For practice with a laryngoscope, a mannequin's mouth needs a tongue that a blade can sweep aside and that returns by itself. It lies on the mouth's floor between gums 42 mm apart at the last molars, under a roof 46.5 mm above the floor, with at least 20 mm left free for the blade. Two 7 mm posts of the lower teeth stand 26 mm each side of the middle. Under the tongue the floor has an oval opening into a closed pocket: it is 31 mm wide, and reaches from 26 mm ahead of the posts to 19.5 mm behind them. The gum's top is 8.5 mm above the floor and has a recess 2 mm deep round each post, under the teeth. The front gum begins 30 mm ahead of the posts. Saliva substitute and soapy water wet it. 4,000 a year.

A solid tongue would be too stiff to push aside, so this one is a hollow silicone dome, open below. Its walls are about 2.5 mm at the sides and 1.6 mm on top. It is 36 mm wide, 49 mm long and 21.5 mm high, which leaves 25 mm under the roof.

Two tabs, 2 mm thick and 10 mm wide, reach out to the posts. They fill the gum's recesses and are clamped under the teeth, so a blade can't pull the tongue out. Their 6.4 mm holes grip the 7 mm posts. The dome's rim laps onto the floor by 1.5 mm in front of the opening, 2 mm behind it and 2.5 mm beside it. It is bonded there all round with silicone adhesive, to keep saliva and soapy water out of the hollow and the pocket, and the blade from getting under the rim.

A furrow 1.2 mm wide and up to 0.6 mm deep, but only about 0.3 mm on the flat top, runs along the back, and small knobs 0.6 mm high stand on the root as landmarks. The tongue is compression moulded. The parting lies behind the tabs, so the visible back comes whole from one half, and the hollow is formed by the other.

CAD program (build123d, mm):

```python
"""Tongue. Its two tabs are clamped under the last molars. 30 Shore A.

x runs from the mouth's middle, y downward and z toward the front teeth. The mouth's floor is at y = 28.5, the gum's top at y = 20, and the posts at z = 65.
"""

import math
from bisect import bisect
from itertools import accumulate
from build123d import *

SIDES = (-1, 1)
BLOCK_CREASE = 7
BLOCK_HEEL = 22
AIRWAY_WALL = 2.5
FLOOR_Y = 31
GRIP = 0.6
TONGUE_ROWS = [(7, 3, 66, 71, 76), (8.5, 10, 55, 70, 85), (13, 16, 47, 69, 91), (20, 18, 44, 68, 92.5), (FLOOR_Y - AIRWAY_WALL, 18, 43.5, 68, 92.5)]
FURROW = (1.2, 0.6)  # width and depth
PAPILLA, PAPILLAE = (1.4, 0.6), [(8.6, (21, 23)), (10, (20, 21.5, 23)), (12, (20, 21.5, 23))]  # knobs on its root: radius and height; y of each row, and places in 24ths of the half section
LOWER_TEETH = [(2.8, 98.5, 6.2, 5), (8.2, 97.3, 6.4, 5.2), (13.4, 94.3, 7.2, 6), (17.8, 89.3, 7.6, 7), (21.2, 83, 8, 8), (24, 74.8, 10.6, 9.5), (26, 65, 10.8, 9.5)]
GUM_Y = 20
POST_D = 7
TAB_W, TAB_T = 10, 2
LOWER_POST = LOWER_TEETH[6][:2]


def eased(rows, at, places):
    """The row at a place between the given ones, on curves that pass through them and never overshoot."""
    k = min(max(bisect(places, at) - 1, 0), len(rows) - 2)

    def rate(i):
        return [(b - a) / (places[i + 1] - places[i]) for a, b in zip(rows[i], rows[i + 1])]

    def slope(i):
        if i in (0, len(rows) - 1):
            return rate(min(i, len(rows) - 2))
        return [2 * p * q / (p + q) if p * q > 0 else 0 for p, q in zip(rate(i - 1), rate(i))]

    h = places[k + 1] - places[k]
    t = (at - places[k]) / h
    return [(1 + 2 * t) * (1 - t) ** 2 * a + t * (1 - t) ** 2 * h * p + t * t * (3 - 2 * t) * b + t * t * (t - 1) * h * q for a, b, p, q in zip(rows[k], rows[k + 1], slope(k), slope(k + 1))]


def spaced(rows, step):
    """Rows at steps along the surface; the step is a length, or a function of y."""
    places = [0, *accumulate(math.hypot(b[0] - a[0], max(abs(b[i] - a[i]) for i in (1, 2, 4))) for a, b in zip(rows, rows[1:]))]
    marks = [0]
    while marks[-1] < places[-1]:
        marks.append(marks[-1] + (step(eased(rows, marks[-1], places)[0]) if callable(step) else step))
    return [eased(rows, m * places[-1] / marks[-1], places) for m in marks]


def half_section(row, count, crowd=0.0, lean=0.0):
    """Points of one row from front to back on the +x side; crowd draws them toward the front, lean is draft from the middle plane."""
    y, half, back, mid, front, full_front, full_back, *flat = row
    fine = []
    for k in range(241):
        c, s = math.cos(k * math.pi / 240), abs(math.sin(k * math.pi / 240))
        high, power = (front - mid, full_front) if c > 0 else (back - mid, full_back)
        r = (abs(c) ** power + s**power) ** (-1 / power)
        x, z = half * r * s, high * r * abs(c)
        if flat:
            crease = BLOCK_CREASE + (BLOCK_HEEL - BLOCK_CREASE) * ramp(-c, 0, 0.5)
            x -= max(x - flat[0], 0) + max(crease - abs(x - flat[0]), 0) ** 2 / (4 * crease)
        fine.append((x, mid + z * (1 - lean * x / abs(high))))
    run = [0, *accumulate(math.dist(a, b) for a, b in zip(fine, fine[1:]))]
    points = []
    for k in range(count + 1):
        s = run[-1] * (k / count - crowd * math.sin(math.pi * k / count) / math.pi)
        i = min(bisect(run, s) - 1, 239)
        t = (s - run[i]) / (run[i + 1] - run[i])
        points.append(Vector(fine[i][0] + t * (fine[i + 1][0] - fine[i][0]), y, fine[i][1] + t * (fine[i + 1][1] - fine[i][1])))
    return points


def other_side(p):
    return Vector(-p.X, p.Y, p.Z)


def lofted(net):
    """The solid through a net and its mirror image, with flat ends."""
    sections = [Edge.make_spline(row, tangents=[(row[1].X, 0, 0), (-row[-2].X, 0, 0)], parameters=list(range(len(row))), scale=False) for row in net]
    side = Shell.make_loft([Wire([section]) for section in sections]).face()
    rims = [edge for edge in side.edges() if abs((edge @ 0.5).X) > 0.1]
    return Solid(Shell([side, side.mirror(Plane.YZ), *(Face(Wire([rim, rim.mirror(Plane.YZ)])) for rim in rims)]))


def net_of(rows, step, count, **form):
    return [half_section(row, count, **form) for row in spaced(rows, step)]


def ramp(value, low, high):
    t = min(max((value - low) / (high - low), 0), 1)
    return t * t * (3 - 2 * t)


def across(y):
    """The plane at y, drawn in (x, z); it looks toward the mouth's roof."""
    return Plane.XZ.offset(-y)


def outline(corners):
    """A face from corners (u, v) or (u, v, radius)."""
    edges, ends = [], []
    for before, here, after in zip(corners[-1:] + corners[:-1], corners, corners[1:] + corners[:1]):
        p = Vector(here[:2])
        a, b = (Vector(before[:2]) - p).normalized(), (Vector(after[:2]) - p).normalized()
        radius, half = here[2] if len(here) > 2 else 0, math.acos(max(min(a.dot(b), 1), -1)) / 2
        reach = radius / math.tan(half)
        ends.append((p + a * reach, p + b * reach))
        if radius:
            edges.append(Edge.make_three_point_arc(ends[-1][0], p + (a + b).normalized() * (radius / math.sin(half) - radius), ends[-1][1]))
    edges += [Edge.make_line(a[1], b[0]) for a, b in zip(ends, ends[1:] + ends[:1]) if (a[1] - b[0]).length > 1e-6]
    face = Face(Wire(edges))
    return face if face.normal_at().Z > 0 else -face


def both_sides(corners):
    """The corners of a symmetric outline from those of its +u half."""
    return [*corners, *((-c[0], *c[1:]) for c in reversed(corners) if c[0])]


def prism(corners, plane, height, draft=0):
    with BuildPart() as solid:
        with BuildSketch(plane):
            add(outline(corners))
        extrude(amount=height, taper=draft)
    return solid.part


def rod(start, way, length, d, draft=0):
    """A round bar from a point along a way; with draft it narrows toward its end."""
    plane = Plane(origin=start, z_dir=way)
    return Solid.make_cone(d / 2, d / 2 - length * math.tan(math.radians(draft)), length, plane) if draft else Solid.make_cylinder(d / 2, length, plane)


def slope(degrees):
    return math.tan(math.radians(degrees))


def soft_net(rows, wall=0, past=(0, 0), full=2.2, step=4, count=7):
    """The net of a smooth body through rows, or with a wall the room in it; past moves its first and last row along y."""
    rows = [(*row, full, full)[:7] for row in rows]
    rows = [(y, half - wall, back + wall, mid, front - wall, *rest) for y, half, back, mid, front, *rest in rows]
    rows[0], rows[-1] = (rows[0][0] + past[0], *rows[0][1:]), (rows[-1][0] + past[1], *rows[-1][1:])
    return net_of(rows, step, count)


def soft_body(*sizes, **form):
    return lofted(soft_net(*sizes, **form))


def hollow_of(rows, wall, **form):
    """The room in a domed body."""
    middle = sum(row[0] for row in rows) / len(rows)
    tip = min(rows, key=lambda row: row[1])
    root = max(rows, key=lambda row: abs(row[0] - tip[0]))
    depth = 1 - (wall - 1) / abs(tip[0] - root[0])
    way = math.copysign(1, root[0] - middle)
    narrow, low = 1 - wall / root[1], 1 - 2 * wall / (root[4] - root[2])
    return soft_body([(root[0] + way + (y - root[0] - way) * depth, half * narrow, mid + (back - mid) * low, mid, mid + (front - mid) * low) for y, half, back, mid, front in rows], **form)


def post_holes():
    return [rod((side * LOWER_POST[0], GUM_Y - 1, LOWER_POST[1]), (0, 1, 0), FLOOR_Y - GUM_Y + 2, POST_D - GRIP) for side in SIDES]


def tongue_tabs(play=0.0):
    x, z = LOWER_POST
    half = TAB_W / 2 + play
    return prism(both_sides([(x + half + 10 * play, z - half, 4), (x + half + 10 * play, z + half, 4)]), across(GUM_Y + TAB_T), TAB_T + play)


def tongue_furrow():
    """Along the middle of its back; it runs out toward the tip and the root."""
    net = [row for row in soft_net(TONGUE_ROWS, full=2.5, step=2) if row[0].Y < TONGUE_ROWS[2][0] + 3]
    floor = [p + (-FURROW[0] / 2, FURROW[1], 0) for p in (*(row[0] for row in net[::-1]), *(row[-1] for row in net))]
    ends = [Vector(p.X, 0, p.Z) for p in (floor[-1], floor[0])]
    return Solid.extrude(Face(Wire([Edge.make_spline(floor), *Wire.make_polygon([floor[-1], *ends, floor[0]], close=False).edges()])), (FURROW[0], 0, 0))


def papillae():
    (r, height), knobs = PAPILLA, []
    for y, places in PAPILLAE:
        row, deeper = (half_section((*eased(TONGUE_ROWS, at, [row[0] for row in TONGUE_ROWS]), 2.5, 2.5), 48) for at in (y, y + 0.5))
        for k in (round(2 * place) for place in places):
            middle = row[k] - (row[k + 1] - row[k - 1]).cross(deeper[k] - row[k]).normalized() * (r - height)
            knobs += [Solid.make_sphere(r, Plane(origin=p, x_dir=(0, 1, 0), z_dir=(1, 0, 0))) for p in (middle, other_side(middle))]
    return knobs


with BuildPart() as tongue:
    add(soft_body(TONGUE_ROWS, full=2.5, step=2))
    add(tongue_furrow(), mode=Mode.SUBTRACT)
    add([tongue_tabs(), *papillae()])
    add(hollow_of(TONGUE_ROWS, AIRWAY_WALL, full=2.5, step=2), mode=Mode.SUBTRACT)
    add(post_holes(), mode=Mode.SUBTRACT)

result = tongue.part
```
